We need the floor of the equipment body at the rear of a ladle carrier. x is from the centreline, y from the rear face.

- Chassis below: webs at x ±565 to 573, cross plates at y 396 to 416 and 620 to 640.
- Walls: leg sides at x ±975, from y 170 forward; rear skin, 4 thick, inside at y 4, with R166 corners centred at x ±815, y 170. The front edge is at y 700.
- Bolted on top: power pack, 78 kg, M10 at x −830 and −170, y 320 and 600. M8 for the standby supply at x −110 and 90, y 370 and 550; hand pump at x −220 and −80, y 165; control plate at x −440, 0 and 440, y 258.
- A 190 kg battery stands on welded rails.
- Flat cable bundles, 200 × 30, pass down at (±781, 665) and (200, 90).

Nobody can reach the underside later. Weight is welcome here, as it balances the load. Twelve a year.

Everything must be fastened from above, so the floor itself has to carry the threads. I take 12 mm S235 plate: an M10 thread gets 12 mm of engagement, and no nuts or weld bosses are needed. At 1,962 × 696 mm overall the plate weighs about 128 kg before its openings, which the brief welcomes.

It is one flat laser-cut blank, welded to webs, cross plates and walls. One piece ties both legs together and leaves no seam under the equipment. The rear corners are R166 like the skin's, and share its centres at x ±815, y 170. Rounding a plain blank that is as wide as the room between the leg sides would centre them at x ±809. A gap to the skin would then open from nothing at the rear to 6 mm at y 170, too wide for a sound weld to a 4 mm sheet. So the arcs run out to x ±981, and the edge steps back to x ±975 at y 169, just behind the ends of the leg sides.

The three cable openings are 210 × 40 with R15 corners, which leaves 5 mm round each bundle for an edge liner. They miss the webs and cross plates: the front pair starts at x 676, 103 mm outside the webs, between which the cross plates stand. The screw holes are cut with the outline and then tapped, so their pattern needs no marking out. The model draws them at thread size, 10 and 8 mm; the laser must cut them at 8.5 and 6.8 mm, or nothing is left to tap.

The model, in build123d:

```python
"""Body floor."""

from build123d import *

HALF = 985
BODY_L, CORNER_R = 700, 170
SIDE_T = 10
FLOOR_T = 12
SKIN_T = 4
LEG_OUT = HALF - SIDE_T
INNER = HALF - SKIN_T
STEP_Y = CORNER_R - 1  # just behind the ends of the leg sides
FLOOR_WAY = (210, 40, 15)
LEG_WAY = (781, 665)
BAY_WAY = (200, 90)
GEAR_PLATE_Y = 230
GEAR_PLATE_SCREW_X = (-440, 0, 440)
GEAR_FOOT_Y = GEAR_PLATE_Y + 28
HAND_PUMP, HAND_PUMP_SCREWS = (-150, 165), [(-70, 0), (70, 0)]
PUMP, PUMP_SCREWS = (-500, 460), [(u, v) for u in (-330, 330) for v in (-140, 140)]
STANDBY = (-10, 460)
STANDBY_SCREWS = [(u, v) for u in (-100, 100) for v in (-90, 90)]


def about(centre, points):
    return [(centre[0] + u, centre[1] + v) for u, v in points]


def both(half):
    """A symmetric outline from its right half."""
    return half + [(-p[0], *p[1:]) for p in reversed(half)]


def outline(*corners, mode=Mode.ADD):
    """A polygon in the open sketch; a third number rounds that corner."""
    with BuildSketch() as shape:
        Polygon(*[c[:2] for c in corners], align=None)
        for c in corners:
            if len(c) > 2:
                fillet(shape.vertices().sort_by_distance((*c[:2], 0))[0], c[2])
    add(shape.sketch, mode=mode)


def patch(u0, u1, v0, v1, radius=0, mode=Mode.ADD):
    with Locations(((u0 + u1) / 2, (v0 + v1) / 2)):
        if radius:
            RectangleRounded(u1 - u0, v1 - v0, radius, mode=mode)
        else:
            Rectangle(u1 - u0, v1 - v0, mode=mode)


def window(u, v, width, height, radius, mode=Mode.SUBTRACT):
    patch(u - width / 2, u + width / 2, v - height / 2, v + height / 2, radius, mode)


def holes(d, points, mode=Mode.SUBTRACT):
    with Locations(*points):
        Circle(d / 2, mode=mode)


with BuildPart() as part:
    with BuildSketch():
        outline(*both([(INNER, BODY_L), (INNER, SKIN_T, CORNER_R - SKIN_T)]))  # its corners follow the skin's
        for side in (-1, 1):  # room for the leg sides
            window(side * HALF, (STEP_Y + BODY_L) / 2, 2 * SIDE_T, BODY_L - STEP_Y, 0)
        for place in both([LEG_WAY]) + [BAY_WAY]:
            window(*place, *FLOOR_WAY)
        holes(10, about(PUMP, PUMP_SCREWS))
        holes(8, [(x, GEAR_FOOT_Y) for x in GEAR_PLATE_SCREW_X] + about(HAND_PUMP, HAND_PUMP_SCREWS) + about(STANDBY, STANDBY_SCREWS))
    extrude(amount=FLOOR_T)

result = part.part
```
